- A sealant gun's trigger swings through 41.4° on this pin, once for each squeeze, about 50,000 times in its life.
- Datum: the outer face of the trigger's first cheek.
- First cheek: 0 to 4.3 mm, with a 6 mm hole.
- Second cheek: 13.7 to 18 mm, with a 4.5 mm hole.
- Between them is the frame's hub, 8.2 mm wide with a 6 mm bore. It must stay free to turn.
- The joint is permanent and must not pinch the hub.
- Worst load: 2,200 N across the pin, from the hub to the two cheeks.
- Rain, dust and sealant.
- Needed: 50,000 a year.

A permanent pin at this volume is a cold-headed rivet, in steel C10C with zinc. The steel stays soft enough to peen.

The danger is that peening squeezes the cheeks onto the hub. So the 5.9 mm shank ends in a shoulder 13.5 mm under the head, and a 4.4 mm tail goes on through the second cheek. Peening draws that cheek in by 0.2 mm until it meets the shoulder. The cheeks then stand 9.2 mm apart and the hub keeps 1 mm of play. The shank has 0.1 mm of play in its 6 mm holes.

The head is 9 mm across and 2 mm high. The tail is peened to 6.2 mm, wider than its 4.5 mm hole.

The tail is the weakest section. Half the load shears it at 1,100 / 15.2 = 72 MPa. Bending there, with the load taken at mid-cheek, comes to about 280 MPa, so a proof load must confirm it.

The model, in CadQuery:

```python
"""Pivot rivet, drawn with its tail peened. z = 0 is the outer face of the first cheek; the shank runs from there toward -z."""

import cadquery as cq

EYES_W = 18
RIVET_HOLE, TAIL_HOLE, RIVET_PLAY, RIVET_SHANK = 6, 4.5, 0.1, 13.5
RIVET_HEAD_D, RIVET_HEAD_H, RIVET_HEAD_R = 9, 2, 1.5
PEEN_D, PEEN_H = 6.2, 1.6
RIVET_D, RIVET_TAIL_D = RIVET_HOLE - RIVET_PLAY, TAIL_HOLE - RIVET_PLAY


def rivet_corners():
    """Head, shank and shoulder. The shoulder keeps the cheeks off the frame when the tail is peened."""
    return [(0, RIVET_HEAD_H), (RIVET_HEAD_D / 2, RIVET_HEAD_H), (RIVET_HEAD_D / 2, 0), (RIVET_D / 2, 0),
            (RIVET_D / 2, -RIVET_SHANK), (RIVET_TAIL_D / 2, -RIVET_SHANK)]


end = -EYES_W - PEEN_H

corners = rivet_corners() + [(RIVET_TAIL_D / 2, -EYES_W), (PEEN_D / 2, -EYES_W), (PEEN_D / 2 - 0.6, end), (0, end)]

half_section = (
    cq.Sketch()
    .polygon(corners + corners[:1])
    .vertices(">(1,1,0)").fillet(RIVET_HEAD_R)  # rim of the head
    .reset()
    .vertices("<(-1,1,0)").fillet(1.5)  # rim of the peened end
    .reset()
)

result = cq.Workplane("XZ").placeSketch(half_section).revolve(360, (0, 0, 0), (0, 1, 0))
```
